- Reaches from a bed mover's crossbar under a bed and carries half the raised end: 1,225 N, 349 mm behind the bar.
- Datum: the crossbar's axis, 200 mm above the floor at its lowest.
- It joins a square steel sleeve on the bar: 35 mm outside, corners R6, 58 mm long. Its play lets the fork sag by about 1 degree.
- A V-shaped saddle stands on the fork's top edge and rises 53 mm above it. It straddles up to 21.5 mm of thickness and is held by an M8 thumb screw that reaches 13 mm in. The load acts 62 mm beyond this screw; the saddle ends 112 mm beyond it.
- The saddle must be settable in four places, 25 mm apart.
- Lowered, the saddle must pass under a tube 160 mm above the floor, and 50 mm must stay free for toes.
- The bed's frame reaches 200 mm from its tube toward the bar.
- 240 a year; wiped often.

Toes and tube leave a band for the level part. I set its top edge 120 mm below the bar and make it 30 mm high: lowered, 51 mm stay free below, and the saddle's top stands at 140 mm.

Plate 20 mm thick fits the saddle. Where the 30 mm section begins, 1,225 N × 234 mm / 3,000 mm³ = 96 MPa, which suits S355. The bend toward the bar lies 106 mm behind it, so a frame may reach 243 mm from its tube with the saddle in its outermost place. Each place inward takes 25 mm off this: 218, 193 and 168 mm. The inner two thus fall 7 and 32 mm short of this bed's 200 mm, and serve only beds whose frame reaches less. The slanting leg is about 42 mm wide, because the moment grows toward the bar.

The head cradles the sleeve from below and behind. This gives room for welds along two of the sleeve's sides, which pass the load's 427 N m on to it. The tine points 1 degree upward and comes level as the sleeve sags.

Laser cutting gives the whole shape in one piece, without a welded knee. Four M8 threads, 16 mm deep, start 210 mm out. Chrome plating after welding stands up to wiping.

The part in build123d (millimetres):

```python
"""Fork. Its head cradles the sleeve from below and behind.

From the crossbar's axis x runs back under the bed and y up; z runs through the plate, from one face."""

from collections import namedtuple
from build123d import *

ON_BASE = (Align.CENTER, Align.CENTER, Align.MIN)
PITCH = {3: 0.5, 4: 0.7, 5: 0.8, 6: 1, 8: 1.25, 10: 1.5, 12: 1.75}
SOCKET = 35
SOCKET_R = 6
FORK_T = 20
TINE_TOP, TINE_H, TINE_END = -120, 30, 425
TINE_SET = 1  # degrees upward: a load turns the sleeve so far in its play, and the tine then lies level
KNEE_Y = (74, 104)  # outside and inside the crank
INDEX_HOLES = [285 - 25 * k for k in range(4)]
Drilling = namedtuple("Drilling", "at along d depth kind blind sink spot", defaults=("plain", False, 0, None))


def facing(at, normal):
    return Plane(at, z_dir=normal).location


def drill_all(holes):
    """Blind threads have their core drilled three pitches further; sink is a 90 degree mouth, spot a counterbore."""
    for hole in holes:
        with Locations(facing(hole.at, hole.along)):
            Cylinder(hole.d / 2, hole.depth, align=ON_BASE, mode=Mode.SUBTRACT)
            if hole.kind == "tapped" and hole.blind:
                Cylinder((hole.d - PITCH[hole.d]) / 2, hole.depth + 3 * PITCH[hole.d], align=ON_BASE, mode=Mode.SUBTRACT)
            if hole.sink:
                Cone(hole.sink / 2, 0, hole.sink / 2, align=ON_BASE, mode=Mode.SUBTRACT)
            if hole.spot:
                Cylinder(hole.spot[0] / 2, hole.spot[1], align=ON_BASE, mode=Mode.SUBTRACT)


def outline(corners, plane=Plane.XY):
    """A polygon of (x, y) or (x, y, radius) corners."""
    with BuildSketch() as shape:
        Polygon(*[corner[:2] for corner in corners], align=None)
        for x, y, radius in (corner for corner in corners if len(corner) > 2):
            fillet(shape.vertices().sort_by_distance((x, y, 0))[0], radius)
    face = shape.sketch.face()
    return plane * (face if face.normal_at().Z > 0 else -face)


TINE = Plane(Rot(0, 0, TINE_SET) * Pos(0, TINE_TOP))  # on its upper edge
FORK_HOLES = [Drilling(tuple(TINE.from_local_coords((y, 0, FORK_T / 2))), tuple(-TINE.y_dir), 8, 16, "tapped", True) for y in INDEX_HOLES]

half = SOCKET / 2
tine = [(*tuple(TINE.from_local_coords((y, z)))[:2], r) for y, z, r in ((KNEE_Y[0], -TINE_H, 25), (TINE_END, -TINE_H, 12), (TINE_END, 0, 3), (KNEE_Y[1], 0, 20))]
with BuildPart() as fork:
    extrude(outline([(-half + 2, -half), (-half + 2, -half - 8, 6), *tine,
                     (half + 14, -half, 40), (half + 12, half - 4, 8), (half, half - 4), (half, -half, SOCKET_R - 0.5)]), FORK_T)
    drill_all(FORK_HOLES)

result = fork.part
```
